- A prosthetic thumb's end joint is moved by a link, and the link's pins have play. This piece keeps the joint pressed to one side, so the tip doesn't rattle.
- It sits round the joint's 2 mm pin, in a slot 2.7 mm wide.
- Fixed side: a slot through a 1.1 mm wall, 5.7 mm from the pin's axis; its floor lies 1.8 mm to one side of the axis.
- Moving side: a straight channel, also 1.8 mm off the axis, 14.5 mm long. It runs at 73° to the fixed side's slot.
- The joint swings about 20°. The link holds the grip's load; this piece only has to beat the tip's own weight, about 2 N mm.
- Open to dust and damp air. 50 a year.

Only a few N mm are wanted, over 20° and in a 2.7 mm slot. A torsion spring on the joint's own pin does that without another anchor. I coil it from 0.4 mm stainless 301 wire, since the joint is open.

As fitted, four turns and 73° at a pitch of 0.45 mm make a coil about 2.3 mm wide over the wire, which fits the slot. The mean radius is 1.6 mm, so the inside clears the pin by 0.4 mm all round, and the legs leave 1.8 mm off the axis at their outer edge, where both seats are.

Wound up by 60° in fitting, it gives about 5 N mm. The joint's swing lets off up to 20° of that and leaves about 3.3 N mm, still 1.7 times the tip's weight.

Coiled with its legs already at the seats' 73°, the spring would press with nothing. So the program draws its free shape, 60° less wound: four turns and 13°, at a pitch of 0.47 mm and a mean radius of 1.67 mm, which fitting draws in to 1.6 mm.

The first leg is 7 mm long and reaches just through the wall's slot. The second is 12.5 mm, which spreads its push along the channel.

CAD program (CadQuery, mm):

```python
"""Thumb spring, drawn free; fitting winds it up by 60 degrees. A torsion spring about z; its first leg arrives along +x."""

import cadquery as cq

DRIVE_TILT = 17
SPRING_WIRE = 0.4
SPRING_R = 1.6
SPRING_TURNS = 4
SPRING_PITCH = 0.45
SPRING_LEGS = (7, 12.5)
SPRING_FREE = 60  # less wrap when free; radius, turns, pitch and wrap are given as fitted
SPRING_WRAP = 360 * SPRING_TURNS + 90 - DRIVE_TILT
SPRING_WIDTH = SPRING_PITCH * SPRING_WRAP / 360
SPRING_EASE = SPRING_WRAP / (SPRING_WRAP - SPRING_FREE)  # the same wire in less wrap: free, radius and pitch are larger by this
HELIX_SCALE = 1000  # the helix is drawn this much wider, then narrowed, for a finer curve

helix = cq.Wire.makeHelix(SPRING_PITCH * SPRING_EASE, SPRING_WIDTH, SPRING_R * SPRING_EASE * HELIX_SCALE)
narrow = cq.Matrix([[1 / HELIX_SCALE, 0, 0, 0], [0, 1 / HELIX_SCALE, 0, 0], [0, 0, 1, 0]])
coil = helix.transformGeometry(narrow).rotate(cq.Vector(0, 0, 0), cq.Vector(0, 0, 1), -90).Edges()[0]

wire = coil
for end, length in enumerate(SPRING_LEGS):  # the legs lie square to the axis
    start = coil.positionAt(end)
    out = coil.tangentAt(end) * (2 * end - 1)
    tip = start + cq.Vector(out.x, out.y, 0).normalized() * length + cq.Vector(0, 0, out.z)
    wire = wire.fuse(cq.Edge.makeBezier([start, start + out, tip])).clean()

spring = cq.Workplane()
for edge in wire.Edges():
    spring = spring.union(
        cq.Workplane(cq.Plane(origin=edge.positionAt(0), normal=edge.tangentAt(0)))
        .circle(SPRING_WIRE / 2)
        .sweep(edge, isFrenet=edge.geomType() != "BEZIER", transition="transformed")
    )

result = spring
```
